- Bridge that pulls a valve's packing follower down evenly when two nuts are tightened.
- Datum: stem axis. The stem is 28 mm and slides through.
- Follower: a flat collar, 46 mm across, to be centred and pushed from above.
- Two M14 bolts at x = ±53, with 24 mm washers and nuts 21 across flats on top.
- Room between the yoke's legs: 63 mm in y. Free along x to ±85.
- Worst load: 2.65 kN up from the follower at shell test, shared by the bolts. Fitters will sometimes tighten harder than that.
- Damp plant rooms; 3,000 a year.

This is a short beam loaded in the middle. It is sand cast in ductile iron, which bends before it breaks if a fitter overdoes the nuts, and then powder coated.

The outline is a 56 mm middle running into two ears of 18 mm radius. That passes between the legs and gives each washer a full seat. At 21 mm thick, the section beside the stem hole sees 1.33 kN × 41 mm over about 1,500 mm³, or 36 MPa. Ductile iron yields at 250 MPa or more, so the gland takes nearly seven times that load, about 9 kN a bolt, before it starts to bend. With a nut factor of 0.2 that is only some 26 N·m on an M14 nut, and a careless pull on a spanner can pass it. The fitting instructions must therefore limit the nuts to 15 N·m, which still gives four times the worst load.

A recess 47 mm across and 2 deep centres the gland on the follower's collar. The stem hole is 31 mm, so the gland never touches the stem even when it sits slightly askew. Bolt holes of 15.5 mm allow for the same tilt.

The edge drafts 2° both ways from mid-thickness. Holes and recess are cut after casting, to keep them true to each other.

CAD program (CadQuery, mm):

```python
"""Gland."""

import math
import cadquery as cq

ROUND = 3
GLAND_BOLT_X = 53
GLAND_T, GLAND_R, GLAND_EAR_R, GLAND_BORE, GLAND_HOLE = 21, 28, 18, 31, 15.5
RECESS_D, RECESS_DEPTH = 47, 2  # centres the gland on the follower's collar


def gland_outline():
    lean = math.asin((GLAND_R - GLAND_EAR_R) / GLAND_BOLT_X)
    s, c = math.sin(lean), math.cos(lean)
    ear_x, ear_y = GLAND_BOLT_X + GLAND_EAR_R * s, GLAND_EAR_R * c
    mid_x, mid_y = GLAND_R * s, GLAND_R * c
    end_x = GLAND_BOLT_X + GLAND_EAR_R
    return (
        cq.Workplane("XY", origin=(0, 0, GLAND_T / 2))
        .moveTo(ear_x, -ear_y)
        .threePointArc((end_x, 0), (ear_x, ear_y))
        .lineTo(mid_x, mid_y)
        .threePointArc((0, GLAND_R), (-mid_x, mid_y))
        .lineTo(-ear_x, ear_y)
        .threePointArc((-end_x, 0), (-ear_x, -ear_y))
        .lineTo(-mid_x, -mid_y)
        .threePointArc((0, -GLAND_R), (mid_x, -mid_y))
        .close()
    )


def gland_casting():
    return (
        gland_outline()
        .extrude(GLAND_T / 2, taper=2)
        .mirror("XY", (0, 0, GLAND_T / 2), union=True)
        .faces("|Z")
        .edges()
        .fillet(ROUND)
    )


result = (
    gland_casting()
    .faces("<Z")
    .workplane(origin=(0, 0, 0))
    .cboreHole(GLAND_BORE, RECESS_D, RECESS_DEPTH)
    .pushPoints([(-GLAND_BOLT_X, 0), (GLAND_BOLT_X, 0)])
    .hole(GLAND_HOLE)
)
```
